Keep solvent vapour from the electrics beside a bottle-filling chamber with a wall between front and rear walls (inner faces y = 10 and 1090 mm), a floor at z = 160 and a roof at 1890. On its wet side it meets, leak-tight, a 15 mm back wall at y = 680, a 10 mm tub whose top rises 1° rearward from z = 665 at y = 100, the tub's front at y = 90, a sill at z = 780 and a 15 mm gun holder at z = 985 from y = 140 to 300; on the other side a 10 mm shelf at z = 930, above which 125 Pa press toward the wet side, and 200 Pa while the purged bay there is tested. Hoses and cables cross in M32 glands at (64,720), (990,620), (728,850) and (730,1830), M16 glands at (400,270), (900,470), (70,1000), (1000,1250) and (653,1845), M14 taps at (850,800) and (960,1840), an M25 detector at (950,1000); 20 a year.

Tightness decides this wall: each seam and each crossing is a possible way for vapour. I mill it from one 10 mm polypropylene sheet, which stands the solvent and can be welded all round.

The sheet is 1086 x 1736 mm, 3 mm more at each edge than the space it fills, so that it stands in grooves of the four sheets around it. Its own grooves, also 3 mm deep, locate the tub, sill, back wall and gun holder on one face and the shelf on the other. Where the back wall's groove crosses the shelf's, 4 mm of sheet remain between them.

All twelve crossings are threaded into the sheet. An M32 x 1.5 gland gets 10 / 1.5 = 6.7 turns, and needs no loose nut behind it.

Above the shelf the air pushes with 1.08 m x 0.95 m x 125 Pa = 128 N in use, and with 1.08 m x 0.95 m x 200 Pa = 205 N in the bay's test, estimates still to be tested. The back wall's seam supports the sheet against it.

CAD program (build123d, mm):

```python
"""Partition."""

import math
from collections import namedtuple
from build123d import *

CUT = Mode.SUBTRACT
SIDES = (-1, 1)
GLAND_M16 = 16
GLAND_M25 = 25
GLAND_M32 = 32
UNION_THREAD = 14
WIDTH, DEPTH, HEIGHT, SKIRT_Z = 1800, 1100, 1900, 90
WALL, THICK, THIN = 10, 15, 5  # the three sheets of the shell
INNER_RIGHT, INNER_REAR, CEILING = WIDTH - WALL, DEPTH - WALL, HEIGHT - WALL
BAY_X = 1400
MIDDLE_X = BAY_X / 2
PARTITION_X = BAY_X - WALL
STATIONS_X = (400, 1000)
SHELF_Z = 930
GROOVE, GROOVE_PLAY = 3, 0.2  # a sheet's edge stands in a groove of the next while they are welded
EDGE, EDGE_RIGHT, EDGE_REAR, EDGE_PARTITION, EDGE_TOP = WALL - GROOVE, *(face + GROOVE for face in (INNER_RIGHT, INNER_REAR, PARTITION_X, CEILING))
TUBE = 50
FRAME_Z = 100
FLOOR_Z = FRAME_Z + TUBE
FLOOR_TOP = FLOOR_Z + WALL
PANEL_H = 444
PANEL_Z = 422
DOOR_SPAN, DOOR_Y, DOOR_GAP = 900, 525, 2
UPPER_DOOR = (1395, 810)
NICHE_HINGE = dict(height=44, leaf=20, thick=5, screw=4, screw_at=(13, 12))
STOP_BAR_H = 20
Cover = namedtuple("Cover", "at width height rows columns lap thick", defaults=(4, 30, THIN))
BAY_COVER = Cover((DOOR_Y, UPPER_DOOR[0]), 876, 804, rows=5, columns=6, lap=25, thick=WALL)  # behind the upper doors
BAY_RIM = (DOOR_SPAN + 30, UPPER_DOOR[1] + 30)
TUB_Y, TUB_Z, TUB_FALL = 100, 665, 1  # the low front edge, and degrees
BACK_Y = 680
PLENUM_Y = BACK_Y + THICK
DECK_Z = 790
SILL_Z, TUB_FRONT_Z = DECK_Z - WALL, TUB_Z - 2 * WALL
WALL_RIBS_X = [x - 98 for x in STATIONS_X]
EARTH_RUN_Z = 1250
CABLE_RUN_Z = 1830
BRIDGE_Z, BRIDGE_W = 715, 200
BEARERS_X = (WALL, *(x + d for x in STATIONS_X for d in (-BRIDGE_W / 2 - WALL, BRIDGE_W / 2)), MIDDLE_X - 2 * WALL, MIDDLE_X + WALL, PARTITION_X - WALL)
HOLSTER_AT = (PARTITION_X, 220, 1000)
GUN_PITCH = 80
LAMP_AXIS = 27
LAMP_Z = 1845
BELTS_X = (80, 1320)
WEIGHT_TUBE_Z = 1010
TUBE_SHELF = 100
NICHE_X = 1571
NICHE_Z = 653
NICHE_W = 270
NICHE_H = 350
NICHE_RIM = (NICHE_W + 4, NICHE_H + 4)
LANCE_Y = 300
COLUMN_W = 200
COLUMN_Y = 590
COLUMN_Z = (1040, 1810)
LIFT_Y = 638
CARRIAGE_D = 44
SHIELD_W, SHIELD_Y = 65, 570
ARM_ROOT = LIFT_Y - CARRIAGE_D / 2
NEST_W = 240
NEST_Y = (215, 435)
NEST_Z = 810
NEST_TOP = 1072
YOKE_Z = 955
MANIFOLD_D = 90
MANIFOLD_AT = (1035, INNER_REAR - MANIFOLD_D / 2, 400)
MANIFOLD_FEEDS_X = (160, 200)
PIPE_STAY_Z = 1300
PIPE_STAY_X = [x + 20 * s for x, s in zip(MANIFOLD_FEEDS_X, SIDES)]
CARBOY = (290, 265, 325)
CARBOY_Z = PANEL_Z + (STOP_BAR_H - PANEL_H) / 2
RUNNER_L = CARBOY[1]
SUMP_AT = (600, 460)
GUTTERS_X, GUTTERS_Y = (60, 1340), (60, 1000)  # lead a leak to the sump
DETECTOR_AT = (950, 1000)
PARTITION_GLANDS = ((64, 720), (730, CABLE_RUN_Z))
SINGLE_GLANDS = ((BACK_Y - LAMP_AXIS, LAMP_Z), (70, 1000))  # lamp and sash switch, in the partition
WELL_GLAND_AT, PLENUM_GLAND_AT, DRAUGHT_TAPS = (990, 620), (728, 850), ((960, 1840), (850, 800))  # in the partition
WELL_EARTH_GLANDS = ((400, 270), (900, 470))
TWIN_GLAND_AT = (1000, EARTH_RUN_Z)


def corners(width, height, at=(0, 0)):
    return [(at[0] + s * width / 2, at[1] + t * height / 2) for s in SIDES for t in SIDES]


def span(u0, u1, v0, v1, r=0, mode=Mode.ADD):
    """A rectangle of the open sketch, between its limits."""
    oblong(abs(u1 - u0), abs(v1 - v0), ((u0 + u1) / 2, (v0 + v1) / 2), r, mode)


def oblong(width, height, at=(0, 0), r=0, mode=Mode.ADD):
    with Locations(at):
        if r:
            RectangleRounded(width, height, r, mode=mode)
        else:
            Rectangle(width, height, mode=mode)


def holes(points, d):
    with Locations(*points):
        Circle(d / 2, mode=CUT)


def lying(u0, u1, v, thick=WALL):
    """The two ends of the middle of a level sheet's edge, and its thickness; its underside lies at v."""
    return (u0, v + thick / 2), (u1, v + thick / 2), thick


def standing(u, v0, v1, thick=WALL):
    """The same for an upright sheet, whose left face lies at u."""
    return (u + thick / 2, v0), (u + thick / 2, v1), thick


def framed(width, height, at, thick=WALL):
    """The four edges of a frame of sheets with this outer size."""
    (u0, v0), *_, (u1, v1) = corners(width, height, at)
    return [lying(u0, u1, v, thick) for v in (v0, v1 - thick)] + [standing(u, v0 + thick / 2, v1 - thick / 2, thick) for u in (u0, u1 - thick)]


def grooves(name):
    """Routs a sheet's grooves; those along its edges are rebates."""
    for plane, edges in GROOVES[name].values():
        with BuildSketch(plane) as layout:
            for start, end, thick in edges:
                SlotCenterPoint((Vector(start) + Vector(end)) / 2, end, thick + GROOVE_PLAY)
        extrude(layout.sketch, GROOVE, both=True, mode=CUT)


GROOVES = {}  # each sheet's grooved sides: the face's plane, and the edges that stand in it
NICHE_AXIS_X = NICHE_X + (NICHE_W - DOOR_GAP) / 2


def tub_level(y):
    """The height of the tub's floor at y."""
    return TUB_Z + (y - TUB_Y) * math.tan(math.radians(TUB_FALL))


LONG_WALL_EDGES = [
    *[standing(x, SKIRT_Z, HEIGHT) for x in (0, INNER_RIGHT)],
    *[lying(WALL, INNER_RIGHT, z) for z in (FLOOR_Z, CEILING)],
    standing(PARTITION_X, FLOOR_TOP, CEILING),
    lying(BAY_X, INNER_RIGHT, SHELF_Z),
]
REAR_BRACKET_EDGES = [
    *[lying(x - TUBE_SHELF / 2, x + TUBE_SHELF / 2, WEIGHT_TUBE_Z - WALL) for x in BELTS_X],
    lying(*[MANIFOLD_AT[0] + x for x in PIPE_STAY_X], PIPE_STAY_Z, THICK),
]
FLOOR_EDGE, SHELF_EDGE, ROOF_EDGE = (lying(EDGE, EDGE_REAR, z) for z in (FLOOR_Z, SHELF_Z, CEILING))
TUB_EDGES = [
    lying(EDGE, TUB_Y, SILL_Z),
    standing(TUB_Y - WALL, TUB_FRONT_Z, SILL_Z),
    (*[(y, tub_level(y) - WALL / 2) for y in (TUB_Y, DEPTH)], WALL),
    standing(BACK_Y, tub_level(BACK_Y), EDGE_TOP, THICK),
]
HOLSTER_EDGE = lying(HOLSTER_AT[1] - GUN_PITCH, HOLSTER_AT[1] + GUN_PITCH, HOLSTER_AT[2] - THICK, THICK)
PARTITION_EDGE = standing(PARTITION_X, EDGE, EDGE_REAR)
GUTTERS = [*[lying(*GUTTERS_X, y - WALL / 2) for y in GUTTERS_Y], standing(SUMP_AT[0] - WALL / 2, *GUTTERS_Y)]
GROOVES |= {
    "Front wall": {"+Y": (Plane.XZ.offset(-WALL), [*LONG_WALL_EDGES, lying(WALL, PARTITION_X, SILL_Z), *framed(*NICHE_RIM, (NICHE_X, NICHE_Z))])},
    "Rear wall": {"-Y": (Plane.XZ, [*LONG_WALL_EDGES, lying(WALL, PARTITION_X, tub_level(INNER_REAR) - WALL), *REAR_BRACKET_EDGES])},
    "Left wall": {"+X": (Plane.YZ.offset(WALL), [FLOOR_EDGE, *TUB_EDGES, ROOF_EDGE])},
    "Right wall": {"-X": (Plane.YZ, [FLOOR_EDGE, SHELF_EDGE, ROOF_EDGE, *framed(*BAY_RIM, BAY_COVER.at)])},
    "Cover seat": {"+Z": (Plane.XY.offset(WALL), framed(*BAY_RIM, (0, 0)))},
    "Partition": {"-X": (Plane.YZ, [*TUB_EDGES, HOLSTER_EDGE]), "+X": (Plane.YZ.offset(WALL), [SHELF_EDGE])},
    "Floor": {"+Z": (Plane.XY.offset(WALL), [standing(MIDDLE_X - WALL / 2, TUB_Y, PLENUM_Y), PARTITION_EDGE, *GUTTERS])},
    "Roof": {"-Z": (Plane.XY, [lying(EDGE, PARTITION_X, BACK_Y, THICK), PARTITION_EDGE])},
}
GROOVES |= {
    "Tub floor": {"-Z": (Plane.XY.offset(-WALL), [standing(MIDDLE_X - WALL / 2, 0, PLENUM_Y - TUB_Y + GROOVE)])},
    "Sill": {"-Z": (Plane.XY, [lying(0, EDGE_PARTITION - EDGE, TUB_Y - WALL - EDGE)])},
    "Tub front": {"+Y": (Plane.XZ, [lying(EDGE, EDGE_PARTITION, TUB_Z - WALL), *[standing(x, BRIDGE_Z, SILL_Z) for x in sorted(BEARERS_X)]])},
    "Back wall": {
        "-Y": (Plane.XZ, [standing(x, BRIDGE_Z, DECK_Z - THICK) for x in sorted(BEARERS_X)]),
        "+Y": (Plane.XZ.offset(-THICK), [standing(x, TUB_Z, EDGE_TOP, THICK) for x in WALL_RIBS_X]),
    },
}
NICHE_STILE_L = NICHE_RIM[1] - 2 * WALL
GROOVES |= {
    "Niche rail": {"+Y": (Plane.XZ.offset(-WALL), [lying(EDGE, NICHE_RIM[0] - EDGE, 0, THIN)])},
    "Niche stile": {"+X": (Plane.YZ.offset(WALL), [lying(0, NICHE_STILE_L, 0, THIN)])},
    "Niche door": {"+Y": (Plane.XZ.offset(-NICHE_HINGE["thick"] - WALL), framed(*NICHE_RIM, (NICHE_AXIS_X - NICHE_X, 0), WALL + DOOR_GAP))},
}
COLUMN_H, COLUMN_SIDE_W = COLUMN_Z[1] - COLUMN_Z[0], BACK_Y - COLUMN_Y - EDGE
GROOVES |= {
    "Arm": {"-Z": (Plane.XY, [lying(-SHIELD_W / 2, SHIELD_W / 2, SHIELD_Y - WALL / 2 - ARM_ROOT)])},
    "Column front": {"+Y": (Plane.XZ.offset(-WALL), framed(COLUMN_W, COLUMN_H, (0, COLUMN_H / 2)))},
    "Column side": {"+Z": (Plane.XY.offset(WALL), [standing(COLUMN_SIDE_W - WALL, 0, COLUMN_H)])},
}
NEST_FRONT, NEST_REAR = (y - LANCE_Y for y in NEST_Y)
NEST_BACK_W = NEST_W - 2 * EDGE
GROOVES |= {
    "Nest floor": {"+Z": (Plane.XY, [*[standing(x, NEST_FRONT, NEST_REAR) for x in (-NEST_W / 2, NEST_W / 2 - WALL)], lying(-NEST_W / 2, NEST_W / 2, NEST_REAR - WALL)])},
    **{
        f"{hand} nest side": {up: (Plane.YZ.offset(-s * WALL / 2), [lying(NEST_FRONT, NEST_REAR, YOKE_Z - NEST_Z), standing(NEST_REAR - WALL, -GROOVE, NEST_TOP - NEST_Z)])}
        for hand, up, s in zip(("Left", "Right"), ("+X", "-X"), SIDES)
    },
    "Nest back": {"+Z": (Plane.XY.offset(WALL), [lying(0, NEST_BACK_W, YOKE_Z - NEST_Z)])},
}
GROOVES["Carboy runner"] = {"+Z": (Plane.XY.offset(WALL), [lying(0, RUNNER_L, CARBOY_Z - THICK - FLOOR_TOP, THICK)])}

with BuildPart() as wall:
    with BuildSketch(Plane.YZ):
        span(EDGE, EDGE_REAR, FLOOR_TOP - GROOVE, EDGE_TOP)
        holes([*PARTITION_GLANDS, WELL_GLAND_AT, PLENUM_GLAND_AT], GLAND_M32)
        holes([*SINGLE_GLANDS, *WELL_EARTH_GLANDS, TWIN_GLAND_AT], GLAND_M16)
        holes(DRAUGHT_TAPS, UNION_THREAD)
        holes([DETECTOR_AT], GLAND_M25)
    extrude(amount=WALL)
    grooves("Partition")

result = wall.part
```
